This piece carries the hand latch on a pass box door. Take x inward from the door's free edge and z out from its face.

- Bolt: slides along x at z 10.5, in a plastic bush 17.08 across and 43 long that starts at x 0. A spring behind it pushes it out toward the door's edge with up to 32 N, and bears inward on this piece.
- Lever: 21.5 wide, on a coiled pin 4 x 30 at x 21, z 28. Its 6 mm finger reaches into the bolt, where its tip moves from x 18.5 to 27.9. It stops at z 20: at rest on a pad at x 35 to 41, pulled on two feet at x 12 to 18, 5.25 to 10.75 off the middle.
- Door: 1.2 skin on a 4 mm steel plate, x 3 to 58.

Worst load: 400 N outward on the pulled lever at x 99. The feet then press with 400 x 78 / 9.2 = 3.4 kN, and the pin pulls with 3.8 kN. Wiped daily with alcohol or peroxide. 600 a year.

Two cheeks, a block and a flange in one piece would mean much milling from solid. At 600 a year a wax tool pays, so the base is investment cast in stainless 304, which bears the wiping, and polished.

The cheeks are 3.75 thick and 22.5 apart, giving the lever 0.5 of play on each side. Each takes half the pin's pull: 1,900 / (4 x 3.75) = 127 MPa of bearing pressure.

The bush's bore is drilled and then finish-bored to 17 H8, since a press fit of 0.08 is finer than a casting or a drill holds.  Between bore and lever the floor is only 1 mm thick in the middle, but the lever's feet land where it is 2.8 or more. A slot of 15 x 7 lets the finger through.

The flange is 54 wide and 4 thick. Four countersunk M4 screws hold it, at x 19 and 36. Tipping about the plate's edge, the rear pair takes 400 x 96 x 33 / (2 x (33² + 16²)) = 470 N each.

CAD program (build123d, mm):

```python
"""Latch base. Here x is 0 at the door's free edge and negative inward; y is up, and z out of the door's face."""

from build123d import *

CLEAR = {3: 3.4, 4: 4.5, 6: 6.6}  # clearance holes
CROSS_SINK_D = 8.4
LATCH_L = 49
LATCH_W = 30
LATCH_H = 33
LATCH_FLANGE_W, LATCH_FLANGE_T, LATCH_SCREW_Y, CAST_R = 54, 4, 21, 0.8
LATCH_SCREWS = [(x, y) for x in (-36, -19) for y in (-LATCH_SCREW_Y, LATCH_SCREW_Y)]
BRIDGE_X, TAB_X, TAB_W, LATCH_FLOOR = -7.5, -12.5, 9, 20
LEVER_W = 21.5
LEVER_PIVOT = (-21, 28)
LATCH_PIN_D = 4
FINGER_D = 6
FINGER_X = -18.5
FINGER_RUN, FINGER_SLOT_W = 8, FINGER_D + 1
BOLT_OUT = 10.5
BOLT_BORE_END = -43
BOLT_SEAT_D = 17  # for its bush


def outline(*corners):
    """A face through corners (x, y) or (x, y, radius)."""
    face = Face(Wire.make_polygon([c[:2] for c in corners]))
    for x, y, *radius in corners:
        if radius:
            face = face.fillet_2d(radius[0], [face.vertices().sort_by_distance((x, y))[0]])
    return face if face.normal_at().Z > 0 else -face


def root_fillets(start, end, y, z):
    """Along x, where a casting's two flanks stand on its flange."""
    section = outline((y + 2 * CAST_R, z), (y, z, CAST_R), (y, z + 2 * CAST_R), (y - CAST_R, z - CAST_R))
    strip = Solid.extrude(Plane.YZ.offset(start) * section, (end - start, 0, 0))
    return [strip, strip.mirror(Plane.XZ)]


def cast_flange(plan, foot, top):
    """With its upper edge rounded."""
    with BuildPart() as part:
        extrude(Pos(0, 0, foot) * plan, top - foot)
        fillet(part.edges().group_by(Axis.Z)[-1], CAST_R)
    return part.part


def finger_slot():
    # For the lever's finger
    with BuildSketch() as slot, Locations((FINGER_X - FINGER_RUN / 2, 0)):
        SlotCenterToCenter(FINGER_RUN, FINGER_SLOT_W)
    return slot.sketch


def latch_base_casting():
    """Two cheeks for the lever, over a block for bolt and spring."""
    waist, wing, slope = LATCH_W / 2, LATCH_FLANGE_W / 2, 18
    with BuildPart() as part:
        extrude(Plane.XZ * outline((-LATCH_L, 0), (0, 0), (0, LATCH_H, 1.5), (slope - LATCH_L, LATCH_H, 6), (-LATCH_L, LATCH_H - slope, 3)), waist, both=True)
        fillet(part.faces().filter_by(Axis.Y).edges().filter_by(lambda e: e.center().Z > 0.01), CAST_R)
        side = [(-CAST_R, waist - CAST_R), (-12, wing, 3), (7 - LATCH_L, wing, 3), (CAST_R - LATCH_L, waist - CAST_R)]
        add(cast_flange(outline(*side, *[(x, -y, *r) for x, y, *r in side[::-1]]), 0, LATCH_FLANGE_T))
        add(root_fillets(3 - LATCH_L, -4, waist, LATCH_FLANGE_T))
        with BuildSketch(Plane.XY.offset(LATCH_FLOOR)):
            with Locations((BRIDGE_X, 0)):
                Rectangle(LATCH_L, LEVER_W + 1, align=(Align.MAX, Align.CENTER))
                RectangleRounded(2 * (BRIDGE_X - TAB_X), TAB_W, 0.8, mode=Mode.SUBTRACT)
        extrude(amount=LATCH_H, mode=Mode.SUBTRACT)
        floor = part.edges().filter_by_position(Axis.Z, LATCH_FLOOR - 0.01, LATCH_FLOOR + 0.01).sort_by(Axis.X)
        fillet(floor[1:], 0.5)
        extrude(Pos(0, 0, LATCH_FLOOR) * finger_slot(), BOLT_OUT - LATCH_FLOOR, mode=Mode.SUBTRACT)
        fillet(part.edges(Select.LAST).group_by(Axis.Z)[0], CAST_R)
    return part.part


with BuildPart() as part:
    add(latch_base_casting())
    with Locations(Plane.YZ), Locations((0, BOLT_OUT)):
        Hole(BOLT_SEAT_D / 2, -BOLT_BORE_END)
    with Locations(Plane.XZ), Locations(LEVER_PIVOT):
        Hole(LATCH_PIN_D / 2)
    with Locations((0, 0, LATCH_FLANGE_T)), Locations(LATCH_SCREWS):
        CounterSinkHole(CLEAR[4] / 2, CROSS_SINK_D / 2, LATCH_FLANGE_T, 90)

result = part.part
```
